This is the front of a robot's hand, which carries the rolling claw. Distances run along the roll axis from the wrist. The hand's shell ends at 24 mm, and offers four M3 threads at 20 and 14 mm to the left and right of the axis, seen from the front, 49 mm below and 54 above. The claw's spindle is 25 mm thick, runs in two 25 x 37 x 7 bearings, and has its flange at 79 mm. A gear on it, 52 mm across, begins at 29 mm; its teeth are 8 mm wide, and its 31 mm hub ends at 41 mm. It meshes with a pinion 20 mm across, 34 mm above the axis, whose 12 mm journal needs a 14 mm bush, 8 mm long, in front of the teeth. A motor plate closes the rear face, with four M3 screws 18 mm to the left and 22 to the right of the axis, 27 below and 45 above. The hand's lid covers the right side, 29 mm from the axis, and has two M3 screws there at 52 mm, 43 below and 48 above. The wrist's flange, 58 mm across, is bolted to the shell, centred on the wrist axis, 16 mm below the roll axis. Its face lies 30 mm to the left, and it reaches forward to 29 mm. The claw holds up to 18 kg at 203 mm, and the teeth push with 681 N at the peak. Forty a year are needed.

The spindle's bearings want to be far apart. The rear one goes directly in front of the gear, from 41 to 48 mm, and the front one at the end of a neck, from 71 to 78. Their centres are 30 mm apart. With 177 N at 203 mm, the front bearing carries 177 x 158.5/30 = 935 N.

The piece is milled from 6061-T6: a block 61 x 109 x 36 mm that continues the shell, with a 46 mm neck, which leaves 4.5 mm round the bearing. Both seats end at shoulders of a 34 mm bore, one from each side.

A room 16 mm deep, 54 and 24 mm across, leaves 1 mm round the gear's teeth and 2 mm round the pinion's. The pinion's bush sits in its floor, so most of the tooth force goes into the block rather than the motor's shaft. The M3 screws' heads lie in notches open to the edge, 8 mm deep.

The model, in build123d:

```python
"""Hand nose."""

import math
from build123d import *

CLEAR = {3: 3.4, 4: 4.5, 5: 5.5, 6: 6.6, 8: 9}  # ISO 273 clearance holes
COUNTERBORE = {3: 6, 4: 7.5, 5: 9.5, 6: 10.5}
SUNK_HEAD = 2.24  # ISO 10642, in diameters
BEARINGS = {"6000": (10, 26, 8), "6001": (12, 28, 8), "6005": (25, 47, 12), "6805": (25, 37, 7), "6807": (35, 47, 7), "6907": (35, 55, 10), "6908": (40, 62, 12), "7903": (17, 30, 7), "32904": (20, 37, 12)}
SEATS = {name: outside - 0.01 for name, (_, outside, _) in BEARINGS.items()}  # a light press on the outer ring
LEAD_IN = 0.5
FLANGE_Z = 36
PILOT = 2
HAND_LINE = [(-78, 73), (-78, -7), (-26, -36), (24, -36), (24, 73)]  # forward of and above the wrist axis
HAND_BACK = PILOT - FLANGE_Z
HAND_SIDE = -95
HAND_FRONT, NOSE_FRONT, NECK_FRONT, NECK_D = 24, 60, 78, 46
HAND_LID_SCREWS = [(-72, 67), (-74, -3), (-25, -33), (-6, 70), (52, 64), (52, -27)]
ROLL_Y, ROLL_Z, ROLL_TEETH, PINION_TEETH = 16, -66, 50, 18  # module 1
ROLL_CENTRES = (ROLL_TEETH + PINION_TEETH) / 2
ROLL_ROOM = 16  # depth of the gears' room in the nose
ROLL_BUSH = (14, 8)
NOSE_SCREWS = [(x, y) for x in (-20, 14) for y in (-49, 54)]
MOTOR_PLATE_SCREWS = [(x, y) for x in (-18, 22) for y in (-27, 45)]


def at(x=0, y=0, z=0, up=(0, 0, 1), along=None):
    """A frame whose Z points up and whose X points along."""
    return Plane((x, y, z), along or ((0, 1, 0) if abs(up[0]) > 0.9 else (1, 0, 0)), up).location


def outline(points):
    """A closed sketch through (x, y) corners; a third number rounds that corner."""
    with BuildSketch(mode=Mode.PRIVATE) as sketch:
        with BuildLine():
            Polyline([p[:2] for p in points], close=True)
        make_face()
        for x, y, radius in (p for p in points if len(p) > 2):
            fillet(sketch.vertices().sort_by_distance((x, y, 0))[0], radius)
    return sketch.sketch


def oblong(x, y, radius=0):
    """A rectangle between limits, with round corners."""
    return outline([(a, b, radius) if radius else (a, b) for a, b in ((x[0], y[0]), (x[1], y[0]), (x[1], y[1]), (x[0], y[1]))])


def about(size, middle=0):
    return (middle - size / 2, middle + size / 2)


def pad(sketch, z0, z1, on=Location(), mode=Mode.ADD):
    """Extrudes a sketch from z0 to z1 of a frame."""
    extrude(sketch.moved(on * Pos(0, 0, z0)), z1 - z0, Plane(on).z_dir, mode=mode)


def pocket(sketch, z0, z1, on=Location()):
    pad(sketch, z0, z1, on, Mode.SUBTRACT)


def circles(d, points=((0, 0),)):
    with BuildSketch(mode=Mode.PRIVATE) as sketch:
        with Locations(*points):
            Circle(d / 2)
    return sketch.sketch


def slots(length, width, points=((0, 0),), angle=0):
    """Round-ended slots, by their overall length."""
    with BuildSketch(mode=Mode.PRIVATE) as sketch:
        with Locations(*points):
            SlotOverall(length, width, rotation=angle)
    return sketch.sketch


def turned(points, on=Location(), mode=Mode.ADD):
    """Revolves a half section of (diameter, z) corners about Z; a third number chamfers that corner."""
    with BuildSketch(Plane.XZ, mode=Mode.PRIVATE) as half:
        with BuildLine():
            Polyline([(p[0] / 2, p[1]) for p in points], close=True)
        make_face()
        for d, z, size in (p for p in points if len(p) > 2):
            chamfer(half.vertices().sort_by_distance((d / 2, z, 0))[0], size)
    revolve(half.sketch.moved(on), Axis.Z.located(on), mode=mode)


def holes(on, points, d, depth):
    """Holes down from a face. Tapped holes are drawn at the thread's diameter."""
    pocket(circles(d, points), -depth, 0, on)


def screw_holes(on, points, m, depth, bore=0, sunk=False):
    """Clearance holes for screws of size m: plain, counterbored or countersunk."""
    holes(on, points, CLEAR[m], depth)
    if bore:
        holes(on, points, COUNTERBORE[m], bore)
    for point in points if sunk else ():
        turned([(0, 0), (SUNK_HEAD * m, 0), (0, -SUNK_HEAD * m / 2)], on * Pos(*point), Mode.SUBTRACT)


def seat(on, d, depth):
    """A bore with a lead-in at its mouth."""
    turned([(0, 0), (d + 2 * LEAD_IN, 0), (d, -LEAD_IN), (d, -depth), (0, -depth)], on, Mode.SUBTRACT)


def roll_frame(x=0):
    return at(x, ROLL_Y, ROLL_Z, (1, 0, 0), (0, 0, -1))


with BuildPart() as nose:
    pad(oblong((ROLL_Z - HAND_BACK, ROLL_Z - HAND_SIDE), (HAND_LINE[3][1] - ROLL_Y, HAND_LINE[4][1] - ROLL_Y)), HAND_FRONT, NOSE_FRONT)
    pad(circles(NECK_D), NOSE_FRONT, NECK_FRONT)
    with BuildSketch(Plane.XY.offset(HAND_FRONT)) as room:  # for the roll gears
        Circle(ROLL_TEETH / 2 + 2)
        add(circles(PINION_TEETH + 6, [(0, ROLL_CENTRES)]))
    extrude(amount=ROLL_ROOM, mode=Mode.SUBTRACT)
    pocket(oblong((ROLL_Z - HAND_BACK - 20, ROLL_Z + FLANGE_Z + 0.3), about(50, -ROLL_Y), 8), HAND_FRONT, HAND_FRONT + 6)  # clears the wrist's flange
    seat(at(0, ROLL_CENTRES, HAND_FRONT + ROLL_ROOM, (0, 0, -1)), *ROLL_BUSH)  # for a wrapped bush 12 x 14
    seat(at(z=HAND_FRONT + ROLL_ROOM, up=(0, 0, -1)), SEATS["6805"], 8)  # two 6805
    seat(at(z=NECK_FRONT), SEATS["6805"], 7)
    holes(at(z=NECK_FRONT), [(0, 0)], 34, NECK_FRONT - HAND_FRONT)
    for x, y in NOSE_SCREWS:  # the screws' heads lie in open notches
        pocket(slots(16, 8, [(x, y + math.copysign(4, y))], 90), NOSE_FRONT - 8, NOSE_FRONT)
    screw_holes(at(z=NOSE_FRONT), NOSE_SCREWS, 3, NOSE_FRONT - HAND_FRONT)
    pocket(circles(3, MOTOR_PLATE_SCREWS), HAND_FRONT, HAND_FRONT + 8)
    pocket(circles(3, HAND_LID_SCREWS[4:]), HAND_SIDE, HAND_SIDE + 8, roll_frame().inverse())

result = nose.part
```
